A drone's camera hangs in a fork that turns under a motor. This is the fork's crosspiece. Datum: the turning axis and the arms' top faces, in mm.
- Two arms below, each from x 60 to 82 and 46 wide, with M3 threads at ±72, ±16. Cable ways in them open upward from x 62.5 to 78. Between the arms the camera's ball tilts, its top at height -3.
- Motor above: face Ø46 at height 15, four M3 threads, 5 deep, on a 22 circle.
- Slip ring shaft: Ø6 with a 0.8 flat, reaching down to height 9.4. The crosspiece must turn it. Two pairs of 2 mm cable leave its end, one for each arm.
- A fixed floor lies at height 16, with a Ø70 hole round the motor. Four screw heads, Ø7.6 and 2.2 high, stand out under it at ±42, ±42.
- Load: 0.9 kg at 11 g; torque 0.2 N·m.
- 60 a year.

The load is small: 97 N in a hard landing. The difficulty is fitting screws from both sides, a shaft drive and cables into 15 mm of height. Sintered nylon takes all of that in one piece.

The bar is 164 by 46 and only 12 high, so it turns 4 mm below the fixed floor and 1.8 mm below the screw heads there. A 42 mm boss in the middle rises to meet the motor at 15, just below the floor's hole.

Underneath, a groove 8 wide and 9 deep leads the cables from the shaft to the ways in both arms. It is open toward the ball, so a dab of silicone on each side of the shaft must hold them in it. Above it the boss leaves 6 mm of nylon, in which a D-shaped hole grips the shaft's flat.

All eight screws are sunk to leave 6 mm under their heads. With 10 mm screws that puts 4 mm into each thread, and no head stands out toward the floor.

The part in FreeCAD (millimetres):

```python
"""Yoke bridge. It stands on z = 0. A groove under it leads the cables from the slip ring to both arms."""

import math
import FreeCAD as App
import Part
from FreeCAD import Vector

CLEAR = {2.5: 2.9, 3: 3.4, 4: 4.5, 5: 5.5, 6: 6.6}  # ISO 273 clearance holes
CHEEK_X = (60, 82)
CHEEK_WALL = 4
YOKE_W = 46
BRIDGE_T = 12
BRIDGE_BOSS = 3
YOKE_SCREW = (72, 16)
GIMBAL_MOTOR_D = 46
ROTOR_BOLTS = 22
SLIP_SHAFT_D = 6
SLIP_FLAT = 0.8


def circle_of(d, count=4, start=45):
    return [(d / 2 * math.cos(a), d / 2 * math.sin(a)) for a in (math.radians(start + 360 * k / count) for k in range(count))]


BRIDGE_SEAT = 6  # under the screws' heads


def slip_shaft_section(play=0.0):
    """The flat on the slip ring's shaft, by which the bridge turns it."""
    radius = SLIP_SHAFT_D / 2 + play
    flat = radius - SLIP_FLAT
    half = math.sqrt(radius**2 - flat**2)
    left, right = Vector(-half, flat, 0), Vector(half, flat, 0)
    arc = Part.Arc(left, Vector(0, -radius, 0), right).toShape()
    return Part.Face(Part.Wire([arc, Part.LineSegment(right, left).toShape()]))


height = BRIDGE_T + BRIDGE_BOSS

bridge = Part.makeBox(2 * CHEEK_X[1], YOKE_W, BRIDGE_T, Vector(-CHEEK_X[1], -YOKE_W / 2, 0))
bridge = bridge.makeFillet(3, [e for e in bridge.Edges if abs(e.Length - BRIDGE_T) < 1e-6])
bridge = bridge.fuse(Part.makeCylinder(GIMBAL_MOTOR_D / 2 - 2, height)).removeSplitter()

groove_x = CHEEK_X[1] - CHEEK_WALL
bridge = bridge.cut(Part.makeBox(2 * groove_x, 8, BRIDGE_T - 3, Vector(-groove_x, -4, 0)))
bridge = bridge.cut(slip_shaft_section(0.1).extrude(Vector(0, 0, height)))

for x, y in circle_of(ROTOR_BOLTS):
    bridge = bridge.cut(Part.makeCylinder(CLEAR[3] / 2, height + 2, Vector(x, y, -1)))
    bridge = bridge.cut(Part.makeCylinder(3.1, height - BRIDGE_SEAT, Vector(x, y, 0)))

for sx in (-1, 1):
    for sy in (-1, 1):
        x, y = sx * YOKE_SCREW[0], sy * YOKE_SCREW[1]
        bridge = bridge.cut(Part.makeCylinder(CLEAR[3] / 2, BRIDGE_T + 2, Vector(x, y, -1)))
        bridge = bridge.cut(Part.makeCylinder(3.25, BRIDGE_T - BRIDGE_SEAT, Vector(x, y, BRIDGE_SEAT)))

result = bridge.removeSplitter()
Part.show(result)
```
